- Floor of a delivery robot's upper body; it ties frame and outer shells to the base.
- Datum: underside z = 0, robot's centre, y to the rear.
- Base supports below: M6 at (±100, 0), (±100, -120), (±60, 74).
- Front posts: M5 at (±168, -170), (±168, -150). Rear posts: M5 at (±168, 125.5), (±168, 145.5).
- Door-drive uprights: M4 at (±157, -98), (±179, -98). These and the rear posts may stand 1 off in x.
- Side shells seat at x = ±196.5, z = 19.8: a screw at y = 162, and a 3.5 screw head that hooks in by sliding 8 forward to y = -128.
- Rear shell: seat at y = 233, M4 at x = ±90, z = 19.8.
- Front sill: 4.8 screws from below at (±100, -200).
- Cable grommet, hole 30, at (50, 10).
- The cables from it, a bundle 7.4 thick, are tied down on the upper face at (115, 135), where they run 1 in x to 2 in y.
- Load: 43 kg with goods. 2,000 a year.

Nearly every neighbour meets this plate either flat on or at its rim, so it is a sheet with three upturned flanges. It is 3.04 mm 5052-H32, laser-cut, bent and powder coated.

The posts stand 68 mm outside the outer base bolts, so the plate bends there. Half of the 43 kg is 210 N, which makes 14.3 N m. Over 300 mm of width, less two bolt holes, the section has 442 mm³ and the stress is 32 MPa.

The flanges are 29.8 mm high, 10 mm above the shell screws. The side ones have a plain hole at the rear and a keyhole in front, so a shell hooks on and needs a screw only at the back. The rear one holds pressed-in M4 nuts.

The front posts get round holes and so set the position. Rear posts and drive uprights get slots with 2 mm of play in x, so they can stand where the parts between them put them.

CAD program (CadQuery, mm):

```python
"""Floor plate."""

import cadquery as cq

X, Y, Z = cq.Vector(1, 0, 0), cq.Vector(0, 1, 0), cq.Vector(0, 0, 1)
SIDES = (1, -1)
LENGTH = 490
SEAM = 1
TOWER_Z = 250
CAP_Z = 918.5
LOWER_CORNER = 55
SILL_SCREWS = [(-100, -200), (100, -200)]
PANEL_WIDTH = 220
REAR_SCREW_X = 90
THICK = 3.04
CLEAR = {2: 2.4, 3: 3.4, 4: 4.5, 5: 5.5, 6: 6.6}
CLINCH_HOLE = {3: 4.2, 4: 5.4, 5: 6.4, 6: 8.7}
PLATE_TOP = 35
GUIDE_L = 167.5
DECK_Z = PLATE_TOP + GUIDE_L
DECK_TOP = DECK_Z + THICK
RISER = (150, 25.4, 44.45)
RISER_BOLTS = 120
RISERS = [
    cq.Location((100, -60, DECK_TOP), (0, 0, 90)),
    cq.Location((-100, -60, DECK_TOP), (0, 0, 90)),
    cq.Location((0, 74, DECK_TOP)),
]
TOWER_BOLTS = [(riser * cq.Location((s * RISER_BOLTS / 2, 0, 0))).toTuple()[0][:2] for riser in RISERS for s in SIDES]
TRUNK_HOLE, GROMMET_HOLE = (50, 10), 30
FLOOR_Z = DECK_TOP + RISER[2]
POST_PORTS = 20
POST_X, POST_Y = 168, (-160, 135.5)
POSTS = [(s * POST_X, y) for y in POST_Y for s in SIDES]
UPRIGHT_FLOAT = 2  # slots let the door-drive uprights and rear posts stand where the parts between them put them
FRAME_X, FRAME_Y = 196.5, 233  # outer faces of the flanges that carry the shells
SHELL_H = CAP_Z - SEAM - TOWER_Z
SHELL_Z = TOWER_Z + SHELL_H / 2
SHELL_HOOK_Y, SHELL_SCREW_Y, SHELL_SCREW_UP, SHELL_SLIDE = -128, 162, 314, 8
SHELL_FLANGE, SHELL_FLANGE_Y = 330, 6
LOW_SCREW_Z = SHELL_Z - SHELL_SCREW_UP
CHANNEL_Y = -112
CHANNEL_SCREWS = (22, 14)


def flange(corner, out, up, width, height, t):
    """A flange with rounded tips. corner: the middle of its outside corner; the sheet ends 2 t short of it."""
    return (
        cq.Workplane(cq.Plane(corner, out, out.cross(up)))
        .moveTo(-3 * t, 0)
        .lineTo(-2 * t, 0)
        .tangentArcPoint((0, 2 * t), relative=False)
        .lineTo(0, height)
        .lineTo(-t, height)
        .lineTo(-t, 2 * t)
        .tangentArcPoint((-2 * t, t), relative=False)
        .lineTo(-3 * t, t)
        .close()
        .extrude(width / 2, both=True)
        .faces(cq.selectors.DirectionMinMaxSelector(up))
        .edges(cq.selectors.ParallelDirSelector(out))
        .fillet(4)
    )


def keyhole(point, screw, slide):
    """A cutter for keyholes: a screw's head enters slide behind its point, and is pushed forward."""
    plane = cq.Workplane("YZ", origin=point)
    slot = plane.center(slide / 2 - 0.5, 0).slot2D(slide + screw + 2, screw + 1).extrude(LENGTH, both=True)
    head = cq.Workplane("YZ", origin=point).center(slide, 0).circle(screw + 0.5).extrude(LENGTH, both=True)
    return slot.union(head)


FLOOR_TIE = cq.Plane((115, 135, 0), (1, 2, 0), (0, 0, 1))
TIE_WIDE = 3.2

POST_SCREWS = [(x, y + s * POST_PORTS / 2) for x, y in POSTS for s in SIDES]
CHANNEL_FEET = [(s * POST_X + k * CHANNEL_SCREWS[0] / 2, CHANNEL_Y + CHANNEL_SCREWS[1]) for s in SIDES for k in SIDES]

high = LOW_SCREW_Z + 10 - FLOOR_Z
floor = (
    cq.Workplane("XY")
    .rect(2 * FRAME_X - 4 * THICK, 2 * FRAME_Y - 4 * THICK)
    .extrude(THICK)
    .edges("|Z")
    .fillet(LOWER_CORNER)
)


def pattern(points):
    """A sketch plane on the underside of the floor, with these points."""
    return cq.Workplane("XY").pushPoints(points)


floor = (
    floor.cut(pattern(TOWER_BOLTS).circle(CLEAR[6] / 2).extrude(THICK))
    .cut(pattern(SILL_SCREWS).circle(CLEAR[5] / 2).extrude(THICK))
    # The front posts, which carry the rails, are the datum.
    .cut(pattern(POST_SCREWS[:4]).circle(CLEAR[5] / 2).extrude(THICK))
    .cut(pattern(POST_SCREWS[4:]).slot2D(UPRIGHT_FLOAT + CLEAR[5], CLEAR[5]).extrude(THICK))
    .cut(pattern(CHANNEL_FEET).slot2D(UPRIGHT_FLOAT + CLEAR[4], CLEAR[4]).extrude(THICK))
    # two slots for a cable tie
    .cut(cq.Workplane(FLOOR_TIE).rarray(1, TIE_WIDE + 4.8, 1, 2).slot2D(8, TIE_WIDE).extrude(THICK))
    .cut(pattern([TRUNK_HOLE]).circle(GROMMET_HOLE / 2).extrude(THICK))
)

for s in SIDES:
    floor = floor.union(flange((s * FRAME_X, SHELL_FLANGE_Y, 0), X * s, Z, SHELL_FLANGE, high, THICK))
floor = floor.union(flange((0, FRAME_Y, 0), Y, Z, PANEL_WIDTH, high, THICK))

floor = (
    floor.cut(
        cq.Workplane("YZ", origin=(0, SHELL_SCREW_Y, high - 10)).circle(CLEAR[4] / 2).extrude(LENGTH, both=True)
    )
    .cut(keyhole((0, SHELL_HOOK_Y, high - 10), 3.5, SHELL_SLIDE))
    .cut(
        cq.Workplane("XZ", origin=(0, 0, high - 10))
        .pushPoints([(s * REAR_SCREW_X, 0) for s in SIDES])
        .circle(CLINCH_HOLE[4] / 2)
        .extrude(LENGTH, both=True)
    )
)

result = floor
```
